Between a truck's top plate and its steering bearing, one ring per truck, 200 a year, centres the two on each other and sets their distance. The bearing's fixed inner ring has an 80 mm bore and ten M5 threads on a 97 mm circle; its outer ring, from 124 mm outward, turns at the same level and must stay clear of the plate, whose faced seat is 116 across, 1 mm deep, with a 66 mm bore 9 mm long. A cable mast 50 mm across turns in the middle, and the joint carries 5.1 kN upward and braking forces of 1.8 kN that act at the floor, 254 mm below the seat.

The two bores differ, so the ring has two spigots: 79.97 mm for the bearing, 5 deep, and 65.96 for the plate, 6 high. Both are turned on one piece and put the bearing on the plate's centre.

The flange between them is 3 mm thick. One millimetre sits in the plate's seat, so the turning outer ring keeps a gap of 2. At 110 across, the flange fits the 116 seat and stays inside the outer ring. Ten clearance holes let the bearing's own screws clamp it.

Pressure is low. Ten M5 screws of class 8.8, tightened to some 7 kN each, press 70 kN on about 4,000 mm², which is 17.5 MPa. The load of 5,100 N adds 1.3 MPa, and the braking moment of 1.8 kN × 254 mm adds some 5 MPa at one edge of the flange and takes as much off the other, so the joint stays closed. The highest pressure, about 24 MPa, is a tenth of the alloy's yield strength of 240 MPa. Aluminium 6061-T6 is enough and turns quickly. The 56 mm bore leaves 3 mm round the mast and a wall of 5 in the thinner spigot. The ring is anodised, with its fits masked, as the layer would change their size.

The part in CadQuery (millimetres):

```python
"""Spigot ring."""

import cadquery as cq

TOP_Z = 253
GEAR_Z, GEAR_T, GEAR_BORE, REGISTER = 215, 16, 66, 2
SLEW_BORE = 80
SLEW_W = 22
SLEW_INNER_PCD = 97
SLEW_HOLES = 10
SLEW_Z = GEAR_Z + GEAR_T - REGISTER
SLEW_SEAT_DEPTH = 1

SPIGOT_T = TOP_Z + SLEW_SEAT_DEPTH - SLEW_Z - SLEW_W

spigot = (
    cq.Workplane("XY")
    .circle(110 / 2)
    .extrude(SPIGOT_T)
    .faces("<Z")
    .workplane()
    .circle((SLEW_BORE - 0.03) / 2)
    .extrude(5)
    .faces(">Z")
    .workplane()
    .circle((GEAR_BORE - 0.04) / 2)
    .extrude(6)
    .faces(">Z")
    .workplane()
    .hole(56)
)

spigot = (
    spigot.faces("<Z").edges(cq.selectors.RadiusNthSelector(0)).chamfer(1)
    .faces("<Z").edges(cq.selectors.RadiusNthSelector(-1)).chamfer(0.5)
    .faces(">Z").edges(cq.selectors.RadiusNthSelector(0)).chamfer(1)
    .faces(">Z").edges(cq.selectors.RadiusNthSelector(-1)).chamfer(0.5)
)

spigot = (
    spigot.faces(">Z")
    .workplane(origin=(0, 0, 0))
    .polarArray(SLEW_INNER_PCD / 2, 0, 360, SLEW_HOLES)
    .hole(5.5)
)

result = spigot
```
